- The seat for a microscope or profilometer on a vibration isolation platform.
- Instrument: up to 120 kg (1,180 N) with reserve, base up to 350 x 400 mm. It needs a seat flat within 0.2 mm.
- Below lies a flat carrier plate, 392 x 492 mm. Datum: the centre of its upper face.
- Twelve M5 screws stand 7.2 mm out of the carrier at (±95, ±230), (±178, ±115), (30, -105), (105, 30), (-30, 105) and (-105, -30).
- Two 4 mm dowels stand 8 mm out at (±180, 0).
- Four clamp screws with washers stand 4.75 mm out at (±143, ±205). Each may lie anywhere within a 19 mm circle.
- The case below measures 400 x 500 mm, with corners rounded 7 mm.
- Room: 450 x 600 mm, and 22 mm above the carrier.
- Wiped with alcohol; 200 a year.

An instrument needs one flat, unbroken face, so every hole in this plate is blind and opens downwards.

The plate is aluminium tooling plate, faced on both sides on a vacuum table. It measures 400 x 500 x 12 mm to match the case. The upper edge and the corners are rounded 7 mm, which leaves 386 x 486 mm flat for a 350 x 400 mm base.

The thickness follows from the threads. M5 is tapped 8.5 mm deep for 7.2 mm of screw, and the drill runs to 10.1 mm. That leaves 1.9 mm under the seat; a 10 mm plate would be pierced.

Two 4.2 mm holes drop over the dowels and place the plate before any screw is turned. Four pockets, 20 mm across and 5.5 mm deep, clear the clamp screws wherever these were set.

Powder coat takes the wiping, with the threads and the dowel holes masked: 0.06 to 0.1 mm of coat on the wall would use up most or all of the dowels' 0.2 mm of play.

The part in OpenSCAD (millimetres):

```openscad
// Top plate.

$fn = 96;

WIDTH = 400;
DEPTH = 500;
EDGE_R = 7;
TOP_T = 12;
TOP_THREAD = 8.5;
DOWEL_D = 4;
TOP_DOWEL_X = 180;
LIFT_AT = [143, 205];
SEAT_SCREW_ROOM = [20, 5.5];
PITCH = 0.8;  // M5

SIDES = [0, 90, 180, 270];
ENDS = [0, 180];
eps = 0.01;


module four(x, y) {
    for (sx = [-1, 1], sy = [-1, 1])
        translate([sx * x, sy * y, 0]) children();
}

module around(angles) {
    for (a = angles)
        rotate([0, 0, a]) children();
}

module top_screws() {
    four(95, 230) children();
    four(178, 115) children();
    around(SIDES) translate([30, -105, 0]) children();
}

// A blind hole up from the underside.
module bore(d, depth) {
    translate([0, 0, -eps]) cylinder(d = d, h = depth + eps);
}

// A blind thread up from each place, drilled two pitches deeper.
module tapped(d, depth) {
    bore(d, depth);
    bore(d - PITCH, depth + 2 * PITCH);
}

// A corner post with a domed top.
module corner() {
    rotate_extrude() {
        square([EDGE_R, TOP_T - EDGE_R]);
        intersection() {
            translate([0, TOP_T - EDGE_R]) circle(EDGE_R);
            square([EDGE_R, TOP_T]);
        }
    }
}

// The upright and top edges are rounded, the bottom ones sharp.
module plate() {
    hull()
        four(WIDTH / 2 - EDGE_R, DEPTH / 2 - EDGE_R) corner();
}


difference() {
    plate();
    top_screws() tapped(5, TOP_THREAD);
    four(LIFT_AT[0], LIFT_AT[1]) bore(SEAT_SCREW_ROOM[0], SEAT_SCREW_ROOM[1]);
    around(ENDS) translate([TOP_DOWEL_X, 0, 0]) bore(DOWEL_D + 0.2, TOP_THREAD);
}
```
